Design the outward-facing half of a toy robot's gun arm, including its side of the fist. Datum: shoulder axis, seam x = 0, outward −x, z up, front −y.

- The inner half brings three 2.6 × 8 mm tapping screws at z −28, −66 and −90 on y = 0, each with a 5.6 mm socket 1 mm deep. It has rebates 1.5 mm deep along both edges, z −84 to −10, from 0.77 mm under the skin.
- Seam half-widths: 15.2 at z 0, 14 at z −63, 9.8 at z −86, 14.5 at z −108, 9 at z −120.
- The gun's hollow grip, 8 mm in x by 15 mm in z, enters from the front, centred at x −3, z −106, and ends at y 4. A 3.1 mm hole crosses it at y −4, z −109.5.
- The gun must not pull out. Forcing the arm puts about 2 N on the grip.
- Lamp leads run down inside.
- 100,000 a year, without side actions.

The gun is trapped as the arm closes, so it needs no screw of its own. This half of the fist has a deep notch for the grip. It fits at its floor and opens toward the seam by 3.5°, because the two mould halves shut on each other there and would scrape on a steeper face. A rib in the fist bears on the grip's side, and a 3 mm pin crosses the grip through its hole. The gun can then leave only if the arm is opened.

The three screws come from the inner side, so this visible half carries only blind bosses. They enter the inner half's sockets by 1 mm. Lips 1.3 mm high sit in its rebates and keep the long edges flush.

It is a 1.8 mm ABS shell, hollow for the leads. Shoulder cap, louvres, elbow rings, cuff and four fingers are raised 0.8 to 1.5 mm from the skin and draw outward with the cavity.

CAD program (CadQuery, mm):

```python
"""Right arm outer."""

import math
import cadquery as cq

WALL = 1.8
SKIN_DRAFT, RIB_DRAFT = 2.0, 0.6
FIT = 0.2  # play between mouldings that sit in one another
PILOT_D, BOSS_D = 2.2, 5.4
SPIGOT = 1.0  # each boss enters the end of its screw well
LIP_H, LIP_DEPTHS = 1.3, (0.85, 1.6)  # stepped lip in a seam: its height, and how far its faces lie under the skin
SHUT_DRAFT = 3.5  # sides of a notch along which the mould's halves shut on each other
SHOULDER_Z = 270
ARM_X = 64.5
# rows: z, x from and to, y from and to, exponent of the rounded section
UPPER_ARM = ((-77, -8.5, 12, -12.5, 12.5, 2.4), (-63, -10.5, 14, -14, 14, 2.4), (-51, -9.3, 12.3, -12.5, 13, 2.4), (-43, -9.3, 12, -12.5, 13, 2.4),
             (-33, -11.5, 13, -14.5, 14.5, 2.5), (-22, -13.3, 13.5, -15.3, 15.3, 2.7), (-11, -14, 13.8, -15.3, 15.3, 3.2), (0, -14, 14, -15.2, 15.2, 3.6),
             (8, -14, 13, -13, 13, 3.6), (12.5, -13.5, 10, -8.7, 8.7, 3.4), (14.6, -12.5, 5.5, -4.5, 4.5, 3))
GUN_ARM = ((-120, -3.5, 7.5, -9, 9, 2.8), (-116, -5.7, 10.3, -13, 13, 3), (-108, -7, 12, -14.5, 14.5, 3), (-99, -8, 11.5, -14, 14, 2.8),
           (-92, -6.6, 9, -10.5, 10.5, 2.5), (-86, -6.3, 8.4, -9.8, 9.8, 2.4), *UPPER_ARM)
CAP_Z, ELBOW_RINGS, CUFF_Z, BICEPS_RIBS = -13, (-51.5, -47), (-92.5, -85.5), (-34.5, -31.5, -28.5, -25.5, -22.5)
ARM_SCREWS, FIST_SCREW = (-28, -66), -90
ARM_LIPS = ((-1, -84, -10), (1, -84, -10))
GRIP_AT, GRIP_SIZE, GRIP_END_Y, GRIP_PEG = (-67.5, 164), (8, 15), 4, (-4, 160.5, 3)  # x and z; peg y, z and diameter


def tan(angle):
    return math.tan(math.radians(angle))


def running(steps):
    """Distance from the start of a path to each of its points."""
    out = [0]
    for step in steps:
        out.append(out[-1] + step)
    return out


def up_to(values, limit):
    """How many of the rising values do not exceed a limit."""
    return sum(v <= limit for v in values)


def row_steps(rows):
    return [math.hypot(b[0] - a[0], max(abs(v - u) for u, v in zip(a[1:5], b[1:5]))) for a, b in zip(rows, rows[1:])]


def prism(y0, y1, z0, z1, start, end, draft=0):
    """A rectangle drawn out along x from start to end, narrowing by the draft."""
    plane = cq.Workplane("YZ", origin=(start, (y0 + y1) / 2, (z0 + z1) / 2))
    return plane.rect(y1 - y0, z1 - z0).extrude(end - start, taper=draft)


def peg(at, way, d, length, draft):
    """A round post or hole from a point, narrowing by the draft (widening, if that is negative)."""
    return cq.Solid.makeCone(d / 2, d / 2 - length * tan(draft), length, cq.Vector(*at), cq.Vector(*way))


def fine_rows(rows, count=400):
    """Rows at small even steps, on curves that pass through the given rows and never overshoot them."""
    steps = row_steps(rows)
    rates = [[(v - u) / h for u, v in zip(a, b)] for a, b, h in zip(rows, rows[1:], steps)]
    slopes = [rates[0], *([2 * p * q / (p + q) if p * q > 0 else 0 for p, q in zip(a, b)] for a, b in zip(rates, rates[1:])), rates[-1]]
    starts, out = running(steps), []
    for i in range(count + 1):
        s = starts[-1] * i / count
        k = min(up_to(starts, s) - 1, len(steps) - 1)
        t, h = (s - starts[k]) / steps[k], steps[k]
        out.append([(1 + 2 * t) * (1 - t) ** 2 * a + t * (1 - t) ** 2 * h * p + t * t * (3 - 2 * t) * b + t * t * (t - 1) * h * q
                    for a, b, p, q in zip(rows[k], rows[k + 1], slopes[k], slopes[k + 1])])
    return out


FINE = fine_rows(GUN_ARM)


def row_at(z, wall=0):
    """The row at a height, for the surface that lies wall inside the skin (outside it, if negative)."""
    k = min(max(up_to([r[0] for r in FINE], z), 1), len(FINE) - 1)
    t = min(max((z - FINE[k - 1][0]) / (FINE[k][0] - FINE[k - 1][0]), 0), 1)
    here = [z, *(a + (b - a) * t for a, b in zip(FINE[k - 1][1:], FINE[k][1:]))]
    near = [(r, math.copysign(math.sqrt(wall ** 2 - (r[0] - z) ** 2), wall)) for r in (*FINE, here) if abs(r[0] - z) <= abs(wall)]
    pick = min if wall > 0 else max
    return [z, *(s * pick(s * r[i] - rise for r, rise in near) for i, s in zip((1, 2, 3, 4), (-1, 1, -1, 1))), here[5]]


def spans(row):
    """Middle and half width of a row in the seam, and its height over the seam."""
    return (row[3] + row[4]) / 2, (row[4] - row[3]) / 2, abs(row[2])


def skin_height(u, z):
    """How far the skin stands from the seam over a point of it."""
    row = row_at(z)
    middle, half, high = spans(row)
    return high * (1 - (abs(u - middle) / (half - high * tan(SKIN_DRAFT))) ** row[5]) ** (1 / row[5])


def section(row, lean, shear, below):
    """Half a rounded section, leaning in from the seam and carried on below it."""
    middle, half, high = spans(row)
    lean = min(lean, 0.5 * half / high)
    turns = [k * math.pi / 400 for k in range(1, 400)]
    rises = [math.sin(t) ** (2 / row[5]) * high for t in turns]
    fine = [(half + lean * below, -below), *(((half - lean * h) * math.copysign(abs(math.cos(t)) ** (2 / row[5]), math.cos(t)), h)
                                             for t, h in zip(turns, rises)), (-half - lean * below, -below)]
    fine = [cq.Vector(h, middle + u, row[0] + shear * h) for u, h in fine]
    run = running((b - a).Length for a, b in zip(fine, fine[1:]))
    points = [fine[0]]
    for k in range(1, 16):
        s = run[-1] * k / 16
        i = up_to(run, s) - 1
        points.append(fine[i] + (fine[i + 1] - fine[i]) * ((s - run[i]) / (run[i + 1] - run[i])))
    points.append(fine[-1])
    ways = [cq.Vector(way, -lean, shear * way).normalized() * (run[-1] / 16) for way in (1, -1)]
    return cq.Edge.makeSpline(points, tangents=ways, parameters=list(range(17)), scale=False)


def skin(wall=0.0):
    """The outer half of the arm, or of the room wall inside it. Both ends have draft."""
    low, high = GUN_ARM[0][0] + wall, GUN_ARM[-1][0] - wall
    if wall < 0:
        low, high = low - 0.15 * wall, high + 0.15 * wall
    fine = [row_at(low + (high - low) * (1 - math.cos(k * math.pi / 240)) / 2, wall) for k in range(241)]
    run = running(row_steps(fine))
    count, wires = min(max(round(run[-1] / 4.5), 12), 36), []
    for i in range(count + 1):
        s = run[-1] * i / count
        k = min(up_to(run, s), len(run) - 1)
        row = [a + (b - a) * (s - run[k - 1]) / (run[k] - run[k - 1]) for a, b in zip(fine[k - 1], fine[k])]
        shear = tan(1.5) * (1 - 2 * (row[0] - low) / (high - low))
        arch = section(row, tan(SKIN_DRAFT), shear, 1.0 + 0.2 * wall)
        wires.append(cq.Wire.assembleEdges([arch, cq.Edge.makeLine(arch.endPoint(), arch.startPoint())]))
    return cq.Workplane(obj=cq.Solid.makeLoft(wires))


def lip(edge, z0, z1):
    """A lip on the strip of the seam between two depths under the skin, along its edge at negative or positive y."""
    count, column = round((z1 - z0) / 4), 3 + (edge > 0)
    heights = [z0 + (z1 - z0) * k / count for k in range(count + 1)]
    a, b = ([(row_at(z, depth)[column], z) for z in heights] for depth in LIP_DEPTHS)
    return cq.Workplane("YZ").spline(a).lineTo(*b[-1]).spline(b[-2::-1], includeCurrent=True).close().extrude(-LIP_H)


def near_seam(middles, width, x):
    """Short ribs beside the seam, at negative y."""
    return cq.Workplane("YZ", origin=(-0.5, -15, 0)).pushPoints([(0, z) for z in middles]).rect(20, width).extrude(x + 0.5)


# raised trim: shoulder cap, cuff, ribs and fingers
fingers = (
    cq.Workplane("YZ", origin=(2, 0, -110.5))
    .pushPoints([(v, 0) for v in (-8.7, -2.9, 2.9, 8.7)])
    .rect(4.8, 13)
    .extrude(18)
    .edges("|X")
    .fillet(2)
)
low = (
    prism(-30, 30, CAP_Z, 30, -0.5, 25, 1)
    .union(prism(-30, 30, *CUFF_Z, -0.5, 40, 0.7))
    .union(near_seam([z + 0.65 for z in (-77, -74.5, -72)], 1.3, 3))
    .union(fingers)
)

# higher trim: elbow rings, biceps ribs and louvres of the cap
high = near_seam(BICEPS_RIBS, 2, 3.4)
for z in ELBOW_RINGS:
    high = high.union(prism(-30, 30, z, z + 3.4, -0.5, 40, 0.7))
for z in (-6, -0.5, 5):
    high = high.union(prism(-11, 11, z, z + 2.6, 6, 25).edges("|X").fillet(1))

# the grip's place in the arm's frame
grip_x = -GRIP_AT[0] - ARM_X + (GRIP_SIZE[0] + FIT) / 2
grip_z = GRIP_AT[1] - SHOULDER_Z
peg_y, peg_z, peg_d = GRIP_PEG[0], GRIP_PEG[1] - SHOULDER_Z, GRIP_PEG[2]

# screw bosses, and the cheek that bears on the grip
screws = (*ARM_SCREWS, FIST_SCREW)
inside = (
    cq.Workplane(cq.Plane(origin=(16, (GRIP_END_Y - 20) / 2, peg_z), xDir=(0, 1, 0), normal=(-1, 0, 0)))
    .rect(GRIP_END_Y + 20, 3.2)
    .extrude(16 - grip_x, taper=RIB_DRAFT)
)
for z in screws:
    inside = inside.union(peg((-SPIGOT, 0, z), (1, 0, 0), BOSS_D, 20 + SPIGOT, -RIB_DRAFT))

beyond_seam = prism(-200, 200, -200, 400, -100, 0)

half = (
    skin()
    .union(skin(-0.8).intersect(low))
    .union(skin(-1.5).intersect(high))
    .cut(beyond_seam)
    .union(peg((11, 0, -47.3), (1, 0, 0), 8, 3.8, 8))  # elbow stud
    .cut(skin(WALL).cut(inside))
    .union(inside.intersect(beyond_seam))
)
for edge, z0, z1 in ARM_LIPS:
    half = half.union(lip(edge, z0, z1))

for z in screws:
    depth = skin_height(0, z) - 1.8
    half = half.cut(peg((-SPIGOT - 0.1, 0, z), (1, 0, 0), PILOT_D, depth + SPIGOT + 0.1, RIB_DRAFT))

# half of the opening that takes the grip: it fits the grip at its floor and widens toward the seam
wider = (grip_x + 0.5) * (tan(SHUT_DRAFT) - tan(RIB_DRAFT))
slot_half = (GRIP_SIZE[1] + FIT) / 2 + wider
half = half.cut(prism(-20, GRIP_END_Y + FIT + wider, grip_z - slot_half, grip_z + slot_half, -0.5, grip_x, SHUT_DRAFT))

half = half.union(peg((grip_x + 1, peg_y, peg_z), (-1, 0, 0), peg_d, GRIP_SIZE[0] + 0.8, RIB_DRAFT))  # passes through the grip

result = half.mirror("YZ")
```
